- Carries a hand lever's turn through a gearbox wall to the eccentric that lifts a parking pawl.
- Positions run from the case's joint, plus toward the lever.
- Bearings: 16 mm bores in both case halves. One starts at a boss face at -36.2 and ends blind at -74. The other runs from a boss face at +60 out to +95.5.
- The eccentric, bore 16, lies from -36 to -3. Its 5 mm cross hole is at -9, along its throw.
- The lever, bore 16, lies from 96.5 to 108.5. Its 5 mm cross hole is at mid-thickness, square to its length. Seen from outside, the lever points 21 degrees clockwise of the throw.
- It swings 102 degrees; up to 200 N by hand, 75 mm out.
- Oil inside, mud outside; 300 a year.

The shaft must stay put lengthwise without a clip, so I leave a 20 mm collar on it from -3 to 59.8. One end meets the outer boss, the other holds the eccentric against the inner one, with 0.2 mm of play at each. It is turned from 20 mm C45 bar, and the rest is 15.94 for the 16 bores. The inner end stops at -72, 2 mm before the bore's floor.

Two 5 mm cross holes take pins, at -9 and at 102.5. The lever's hole is turned 90 - 21 = 69 degrees from the eccentric's, anticlockwise.

Oil is stopped by an O-ring with a 2 mm cord, in a groove 12.8 across and 2.6 wide at 86. The 1.6 mm left under the bore squeezes it by a fifth.

A 200 N pull gives 15 N m, which is 36 MPa of shear at the groove, so plain C45 will do.

The part in build123d (millimetres):

```python
"""Parking shaft."""

from math import atan2, cos, tan
from build123d import *

def rounded(corners, inset=0):
    """A face from corners (x, y, edge): edge > 0 is a radius, edge < 0 a chamfer. Anticlockwise corners may be inset."""
    runs = []
    for before, here, after in zip(corners[-1:] + corners[:-1], corners, corners[1:] + corners[:1]):
        at, edge = Vector(*here[:2]), here[2] if len(here) > 2 else 0
        come, go = (at - Vector(*before[:2])).normalized(), (Vector(*after[:2]) - at).normalized()
        turn = atan2(come.cross(go).Z, come.dot(go))
        if inset:
            at += Vector(-come.Y - go.Y, come.X + go.X) * (inset / (1 + come.dot(go)))
            edge = max(edge - inset * (1 if turn > 0 else -1), 3)
        leg = edge * tan(abs(turn) / 2) if edge > 0 else -edge
        middle = [at + (go - come).normalized() * (edge / cos(turn / 2) - edge)] if edge > 0 else []
        runs.append([at - come * leg, *middle, at + go * leg])
    edges = []
    for run, following in zip(runs, runs[1:] + runs[:1]):
        if (run[0] - run[-1]).length > 1e-6:
            edges.append(Edge.make_three_point_arc(*run) if len(run) == 3 else Edge.make_line(*run))
        if (run[-1] - following[0]).length > 1e-6:
            edges.append(Edge.make_line(run[-1], following[0]))
    return Face(Wire(edges))


def half_section(steps):
    """The half section of a round piece, from its corners (diameter, z, edge)."""
    return Plane.XZ * rounded([(step[0] / 2, *step[1:]) for step in steps])


def rod(steps):
    """Closes the outer corners of a solid shaft on its axis."""
    return [(0, steps[0][1]), *steps, (0, steps[-1][1])]


INTER_WHEEL_FACE = (16, 36)
PARK_D = 16
PARK_LEVER = (-56, 78)
PARK_OFF = 325
PAWL_Z = (-INTER_WHEEL_FACE[1], -16)
ECCENTRIC_PIN = -9
ECCENTRIC_END = -3
PARK_BOSS = {1: 60, -1: 0.2 - PAWL_Z[0]}
PARK_RING = (PARK_D - 3.2, 86, 88.6)
PARK_LEVER_Z = (96.5, 108.5)
PARK_SHAFT = rod([(PARK_D - 0.06, -72, -1), (PARK_D - 0.06, ECCENTRIC_END), (20, ECCENTRIC_END, -0.5), (20, PARK_BOSS[1] - 0.2, -0.5), (PARK_D - 0.06, PARK_BOSS[1] - 0.2),
                  (PARK_D - 0.06, PARK_RING[1]), PARK_RING[:2], PARK_RING[::2], (PARK_D - 0.06, PARK_RING[2]), (PARK_D - 0.06, PARK_LEVER_Z[1] + 1, -1)])
LEVER_PIN_ANGLE = PARK_LEVER[0] + 90 - PARK_OFF

with BuildPart() as piece:
    revolve(half_section(PARK_SHAFT), Axis.Z)
    for z, angle in ((ECCENTRIC_PIN, 0), (sum(PARK_LEVER_Z) / 2, LEVER_PIN_ANGLE)):
        with Locations(Pos(0, 0, z) * Rot(0, 0, angle)):
            Cylinder(2.5, 2 * PARK_D, rotation=(0, 90, 0), mode=Mode.SUBTRACT)

result = piece.part
```
